Here is a small one, 300 a year. A 3 mm stainless wire with an M3 thread pulls down with a steady 65 N. Its upper end must hang in a stainless disc and be free to tilt slightly as the wire leans, without grease and without sticking.

The disc has a 90-degree cone, 9 mm wide at its upper face, which is our datum, and a 5 mm hole below that. The wire comes up through the hole. Its thread is 14 mm long, and a standard M3 nut 2.4 mm high will lock your part from above, so that part needs a flat top. The wire's height is set by turning your part on the thread.

A ball in a cone tilts freely and centres itself, so the part is a threaded half ball. Turned brass slides on the stainless disc without grease.

The ball is 10 mm across. In a 90-degree cone it touches on a circle 7.1 mm wide, inside the 9 mm mouth and well outside the 5 mm hole. A 7 mm ball would touch at 4.95 mm and sit on the hole's edge.

The underside is cut flat 4 mm below the ball's centre, just past the contact at 3.5 mm. Above the centre a short cylinder rises 3 mm to a flat top for the lock nut. That makes 7 mm of M3 thread, more than twice the wire's diameter, and leaves enough of the wire's thread for the nut.

The model, in CadQuery:

```python
"""Ball nut, upright, with its origin at the ball's centre: 2.57 mm above the disc's upper face once it sits in the cone."""

from math import atan2, cos, sin
import cadquery as cq

WIRE_D = 3
BALL_R = 5

middle = atan2(-4, 3) / 2  # angle of the ball arc's midpoint

piece = (
    cq.Workplane("XZ")
    .moveTo(0, -4)
    .lineTo(3, -4)
    .threePointArc((BALL_R * cos(middle), BALL_R * sin(middle)), (BALL_R, 0))
    .lineTo(BALL_R, 2.7)
    .lineTo(BALL_R - 0.3, 3)
    .lineTo(0, 3)
    .close()
    .revolve(360, (0, 0, 0), (0, 1, 0))
    .faces(">Z")
    .workplane(origin=(0, 0, 3))
    .hole(WIRE_D)
)

result = piece
```
